Four of these uprights guard the sides of a caged quadcopter, so 240 are needed a year. Each lies in a vertical plane. Measure outward from the aircraft's middle plane and up from the floor, in mm.

- Both ends enter forks with 2.8 slots, whose floors are at 147 out. An M2.5 cross screw sits at 152.5 out, at heights 4.5 and 315.5.
- A level ring, heights 121 to 123.5, has a 2.7 slot open outward, with its floor at 239, and is solid from there in to 233. The ring needs support from below.
- A saddle on the ring has a 2.8 slot open outward, with its floor at 239.7, and an M2.5 cross screw at 243.5 out, height 133.

Blades reach 225.6 out at heights 150 to 165, and the rib may spring inward by 12 in a bump. The carrying case allows 275 out. The worst bump bends the rib in its own plane with about 12 N m, by estimate. It must come out sideways for repair.

The slots suit 2.5 mm sheet. A strip 9 wide has Z = 2.5 × 9²/6 = 34 mm³, so 12 N m gives about 355 MPa. That rules out aluminium 6061, which yields near 275 MPa, and asks for carbon-fibre epoxy sheet of 500 MPa. The cross-screw holes lie within 1 mm of the strip's middle, where they cost at most a fifth of its strength.

The upright's inner edge stands at 240, which leaves 14 mm to the blades for 12 mm of spring. It passes the ring without a notch, because half the width would have only a quarter of the strength.

Under the ring a small shelf reaches 5.5 inward and takes the landing load; a long taper below it leads that load into the upright. The bends have radii of 16 and 20 on the middle line, so no sharp corner starts a crack. One routed profile does it all, and the rib slides straight out once its three screws are gone.

CAD program (build123d, mm):

```python
"""Corner rib, drawn flat: x is outward from the aircraft's middle plane, y the height over the floor."""

import math
from build123d import *

THICK = 2.5
SLOT_PLAY, PRINT_PLAY = 0.2, 0.3  # in routed and in printed slots
LOOSE_25 = 2.9
LEAD_IN = 0.6  # rounds the shelf's inward corners
CAGE_H = 320
FRAME_Y = 138
RING_Y = 243
RING_TOP = 123.5
RIB_W, RIB_OUT = 9, 1.5  # a rib's upright stands RIB_OUT outside the ring's middle
RIB_KNEE_Z, RIB_HEEL_Z = 203, 60
RIB_SHOULDER = {"corner": 162, "middle": 168, "end": 227}  # where the flat top ends
RIB_FOOT = {"corner": 163, "middle": 174, "end": 234}
RIB_BEND_R, RIB_KNEE_R = 20, 16
RIB_IN = RIB_OUT - RIB_W / 2  # a rib's inner edge, from the ring's middle
SHELF_W, SHELF_T, SHELF_H, SHELF_RELIEF = 5.5, 2.5, 12, 1.1  # under the ring, which it carries in a landing
NODE_H = 9
FORK_ROOT = 9
FORK_PIN = 14.5
SADDLE_PIN_OUT = 0.5
SADDLE_PIN_Z = 9.5
TOP_Z, BOTTOM_Z = CAGE_H - NODE_H / 2, NODE_H / 2
RING_Z = RING_TOP - THICK


def drill(points, diameter):
    """Through holes along z, in the open part."""
    with Locations(*points):
        Cylinder(diameter / 2, 2 * CAGE_H, mode=Mode.SUBTRACT)


kind = "corner"
frame = FRAME_Y
ring = RING_Y
more_holes = ()

tip, upright, inner, shelf = frame + FORK_ROOT + PRINT_PLAY, ring + RIB_OUT, ring + RIB_IN, RING_Z - SLOT_PLAY
with BuildPart() as plate:
    with BuildSketch() as side:
        with BuildLine():
            Polyline((frame, BOTTOM_Z), (RIB_FOOT[kind], BOTTOM_Z), (upright, RIB_HEEL_Z), (upright, RIB_KNEE_Z), (RIB_SHOULDER[kind], TOP_Z), (frame, TOP_Z),
                     (0, TOP_Z), (0, BOTTOM_Z), close=True)
        make_face()
        bends = side.vertices().filter_by_position(Axis.X, tip, upright)
        fillet([v for v in bends if v.X < upright], RIB_BEND_R)
        fillet([v for v in side.vertices() if abs(v.X - upright) < 1e-6], RIB_KNEE_R)
        middle = side.sketch
        offset(middle, RIB_W / 2)
        offset(middle, -RIB_W / 2, mode=Mode.SUBTRACT)
        split(bisect_by=Plane.YZ.offset(tip))
        fillet(side.vertices().group_by(Axis.X)[0], 1)
        Polygon((inner, shelf), (inner - SHELF_W, shelf), (inner - SHELF_W, shelf - SHELF_T), (inner, shelf - SHELF_H), align=None)
        fillet([v for v in side.vertices() if abs(v.X - inner + SHELF_W) < 1e-6 and shelf - SHELF_H < v.Y < RING_Z], LEAD_IN)
        fillet([v for v in side.vertices() if math.dist((v.X, v.Y), (inner, shelf - SHELF_H)) < 1e-6], RIB_KNEE_R)
        with Locations((inner - SHELF_RELIEF, shelf)):
            Circle(SHELF_RELIEF, mode=Mode.SUBTRACT)
    extrude(amount=THICK)
    drill([(frame + FORK_PIN, BOTTOM_Z), (frame + FORK_PIN, TOP_Z), (ring + SADDLE_PIN_OUT, RING_TOP + SADDLE_PIN_Z), *more_holes], LOOSE_25)

result = plate.part
```
